- In a hollow robot joint this tube guards a 6 mm cable from the spinning motor shaft, and carries the output's angle back to an encoder.
- Datum: the reducer's output face; distances run back along the axis, mm.
- Output hub: seat for an 18 mm tube from 2 to 16, with a stop at 2.
- Motor shaft: 19 bore from 62 to 99, then a plain bush of 18.08 bore from 99 to 119.
- Magnetic encoder ring: 18.04 bore, from 120 to 124, turning with the tube.
- The tube turns at up to 15 rpm, the motor shaft at up to 1,800 rpm.
- The cable is threaded through by hand and must not chafe.
- Grease nearby, no service for the joint's life. 200 a year.

Hub, bush and encoder ring all ask for 18 mm outside, which leaves 0.5 mm to the motor shaft's bore. Drawn 18 x 1.5 stainless tube would save the turning, but its outside may be 0.1 mm over size, and the encoder ring allows only 0.04 mm and the bush 0.08 mm. So the piece is sawn from 20 x 2.5 tube, turned and ground outside to 18 h8 (17.973 to 18.000 mm), and deburred.

It is 122 mm long, from the hub's stop to the far end of the encoder ring. The hub grips one end over 14 mm and the bush steadies the other right beside the ring, so the ring runs true.

The 1.5 mm wall leaves a 15 mm bore, over twice the cable's size, and the cable threads easily. At the encoder end a square edge to the bore would chafe the cable as the tube turns, so that edge is rounded to a 1 mm radius, which leaves 0.5 mm of the wall flat. Type 304 gives a smooth, rust-free surface for the bush. It is also almost non-magnetic, so it hardly disturbs the encoder's field, as plain steel would.

CAD program (CadQuery, mm):

```python
"""Cable tube 32. z = 0 on the seat of the reducer's flange; the output face, the brief's datum, is at z = 26, and the brief's distances run from there towards -z."""

import cadquery as cq

TUBE_HUB_STOP = 2
TUBE, TUBE_WALL = 18, 1.5
BEARING = ("6805", 37, 7)
BRAKE_T = 16
DEPTH, FACE = 30, 26
STACK, ROOM = 18, (8, 7)

stack_top = -DEPTH - ROOM[0]
stack_low = stack_top - STACK
floor_top = stack_low - ROOM[1]
floor = floor_top - BEARING[2] - 2
brake_end = floor - BRAKE_T

low = brake_end - 10
high = FACE - TUBE_HUB_STOP

tube = (
    cq.Workplane("XY", origin=(0, 0, low))
    .circle(TUBE / 2)
    .circle(TUBE / 2 - TUBE_WALL)
    .extrude(high - low)
    .faces("<Z")
    .edges(cq.selectors.RadiusNthSelector(0))
    .fillet(1)  # the bore's edge at the encoder end, where the cable rubs
)

result = tube
```
